Where four leads of 1.3 mm leave a small motor, side by side, something must keep them off the edges of a cast aluminium wall; a tie inside the motor takes any pull. The wall lies within 1.85 mm of the motor's side face and has a notch, 7.4 mm wide at the steel stack that closes its top, narrowing by 1 degree a side to 7.18 mm at its floor, 6.3 mm below the stack. The leads' middles pass 4.7 mm below the stack, the piece may stand up to 1 mm out from the side face and reach 2.6 mm in from it, where it stands in a gap 8.6 mm wide in the coil insulator's wall, and 500,000 a year are dropped in with the leads already threaded.

Since the stack closes the notch, nothing has to snap or be glued: the piece drops in and is shut in. Its neck is 7.2 mm wide at the top and 6.2 mm high, with the notch's own 1 degree taper and 0.1 mm of play a side.

Flanges 8.2 mm wide, each 0.7 mm thick, overlap the wall inside and outside, so it can't move through. The outer one is 6.7 mm high, covers the notch's floor edge, and stands 0.8 mm out from the motor.

Four leads in a row are 5.2 mm wide, so the window is 5.6 mm. It is 4.4 mm high and begins 1.05 mm below the stack. It grips nothing, as the pull is taken elsewhere, and its sides widen outward by 1 degree.

I mould it in PA6, which is smooth against the insulation. The mould parts at the top, and one slide forms the window.

The part in build123d (millimetres):

```python
"""Grommet."""

import math
from build123d import *

SIDE = 42
LINER_DRAFT = 0.5
MOULD_DRAFT = 1  # degrees
GROMMET_W, GROMMET_H, GROMMET_PROUD = 8.2, 6.7, 0.7
NECK_W, NECK_H, GROMMET_PLAY = 7.2, 6.2, 0.1
GROMMET_IN, EAR_T = 19.2, 0.7  # the flange behind the cap's wall
WINDOW_W, WINDOW_H, WINDOW_R, WINDOW_TOP = 5.6, 4.4, 0.3, 1.05


def lean(height, degrees):
    return height * math.tan(math.radians(degrees))


def grommet_window(past=0):
    """The leads' way through the grommet, which widens outward."""
    with BuildPart() as window:
        with BuildSketch(Plane.YZ.offset(SIDE / 2 - GROMMET_IN + EAR_T)):
            with Locations((0, -WINDOW_TOP - WINDOW_H / 2)):
                RectangleRounded(WINDOW_W, WINDOW_H, WINDOW_R)
        extrude(amount=SIDE / 2 - GROMMET_IN + EAR_T + GROMMET_PROUD + GROMMET_PLAY + past, dir=(-1, 0, 0), taper=-MOULD_DRAFT)
    return window.part


def grommet_block():
    """Its top, which the stack bears on, is z = 0; the cap's outside is x = 0."""
    wall = SIDE / 2 - GROMMET_IN
    with BuildPart() as block:
        with BuildSketch(Plane.YZ.offset(-GROMMET_PROUD / 2)):  # neck
            foot = NECK_W / 2 - lean(NECK_H, MOULD_DRAFT)
            Polygon((-NECK_W / 2, 0), (-foot, -NECK_H), (foot, -NECK_H), (NECK_W / 2, 0), align=None)
        extrude(amount=wall + (GROMMET_PROUD + EAR_T) / 2, dir=(1, 0, 0))
        for x, thick, height in ((-GROMMET_PROUD - GROMMET_PLAY, GROMMET_PROUD, GROMMET_H), (wall, EAR_T, NECK_H)):  # outer and inner flange
            with BuildSketch():
                with Locations((x, 0)):
                    Rectangle(thick, GROMMET_W, align=(Align.MIN, Align.CENTER))
            extrude(amount=-height, taper=LINER_DRAFT)
    return block.part


with BuildPart() as grommet:
    add(grommet_block())
    add(grommet_window(), mode=Mode.SUBTRACT)

result = grommet.part
```
